Closes a running roller chain off from behind, between two posts of a conveyor frame.

- Datum: the rear plane of the frame, and the top edge of the roller beam in it.
- Posts: 1,205 mm apart, standing 100 mm back from the plane, corner radius 10.
- Roller beam: 100 mm high, below the datum edge, corner radius 12. It has M6 threads 25 mm below the edge, at 25, 602.5 and 1,180 mm from the left post.
- Cross rail: its rear face lies in the same plane, from 244 to 294 mm above the edge, corner radius 6.
- Chain: runs 6 mm in front of the plane.
- Load: a push of 250 N from behind, anywhere, must not reach the chain.
- It comes off for chain service, from behind.
- Dry hall. 160 a year.

The gap to close is 244 mm high and 1,205 mm long, with a chain only 6 mm behind the sheet. I use 2 mm DC01, laser-cut, bent along three edges and powder-coated.

A push presses the sheet against beam and rail, so it acts as a long plate held on two edges. Between the flats it rests on, 262 mm apart, 250 N bends it 0.017 x 250 x 262² / 154,000 = 1.9 mm. At a flat free end the factor is 0.059: 6.6 mm, which would touch the chain. The end screws hold only the bottom edge and can't be relied on to stop that, so the ends are made stiffer, as below.

The guard is 1,201 mm long, which leaves 2 mm to the flat side of each post. It laps the beam by 38 mm and the whole height of the cross rail. Its top edge is bent back 18 mm, away from the chain, and this lip keeps the long free edge straight.

Both ends are bent back 18 mm too, at the same overall length. With flat ends the slot beside the posts' rounded corners would be √(12² + 8²) - 10 = 4.4 mm wide, and the chain runs 8 mm beyond the sheet's outer face. ISO 13857 asks for 10 mm at a slot of 4 to 6 mm, so a fingertip could reach the chain. Bent back, the ends leave a slot of 2 mm, at which 2 mm of distance is enough, and a push at an end meets an angle of 18 x 18 x 2 with 2,000 mm⁴, which bends only 250 x 262³ / (48 x 210,000 x 2,000) = 0.2 mm. Both top corners are notched 6 mm, so that the bends don't meet; the cross rail stands in front of the notches.

Three M6 screws along the bottom hold it, in 7.5 mm holes that take up the welded frame's errors. The top only rests on the rail, so there are just three screws to undo.

The model, in OpenSCAD:

```openscad
// Outer chain guard.
//
// x runs from the middle of the left post, y up and z forward, toward the chain.
// The frame's rear plane is at z = -117, the roller beam's top edge at y = -87.

$fn = 96;
eps = 0.01;

OUTER_POST = 1305;
SKIN_T = 2;
SKIN_FRONT = -15;
SKIN_BACK = SKIN_FRONT - SKIN_T;
CROSS_H = 100;
POST_H = 100;
POST_FRONT = SKIN_BACK - CROSS_H;
GUARD_T = 2;
GUARD_BEND = 2.5;  // inside radius
GUARD_LOW = -125;
GUARD_TOP = 205;
GUARD_LIP = 18;
GUARD_SCREW_Y = -112;
GUARD_SCREW_D = 7.5;
GUARD_NOTCH = 6;  // square, in both top corners: it keeps the bends apart
GUARD_START = POST_H / 2 + 2;  // from the middle of a post
GUARD_SCREW_X = 75;  // from the middle of a post

function row(count, pitch, middle = 0) =
    [for (k = [0 : count - 1]) middle + (k - (count - 1) / 2) * pitch];

screw_xs = row(3, OUTER_POST / 2 - GUARD_SCREW_X, OUTER_POST / 2);

lip = POST_FRONT - GUARD_LIP;
left = GUARD_START;
right = OUTER_POST - GUARD_START;

// The section of a sheet from start to end, bent back at the end and,
// unless it is flat there, at the start
module folded(start, end, flat_start = false) {
    blank_start = flat_start ? start - GUARD_LIP : start;

    module core()
        offset(delta = -(GUARD_BEND + GUARD_T))
            translate([blank_start, lip - GUARD_LIP])
                square([end - blank_start, 2 * GUARD_LIP]);

    intersection() {
        difference() {
            offset(r = GUARD_BEND + GUARD_T) core();
            offset(r = GUARD_BEND) core();
        }
        translate([start, lip])
            square([end - start, GUARD_LIP]);
    }
}

difference() {
    union() {
        translate([left + GUARD_NOTCH, 0, 0])
            rotate([90, 0, 90])
                linear_extrude(right - left - 2 * GUARD_NOTCH)
                    folded(GUARD_LOW, GUARD_TOP + GUARD_T, flat_start = true);

        // Both ends are bent back beside the posts
        translate([0, GUARD_TOP + GUARD_T - GUARD_NOTCH, 0])
            rotate([90, 0, 0])
                linear_extrude(GUARD_TOP + GUARD_T - GUARD_NOTCH - GUARD_LOW)
                    folded(left, right);
    }

    for (x = screw_xs)
        translate([x, GUARD_SCREW_Y, POST_FRONT - GUARD_T - eps])
            cylinder(d = GUARD_SCREW_D, h = GUARD_T + 2 * eps);
}
```
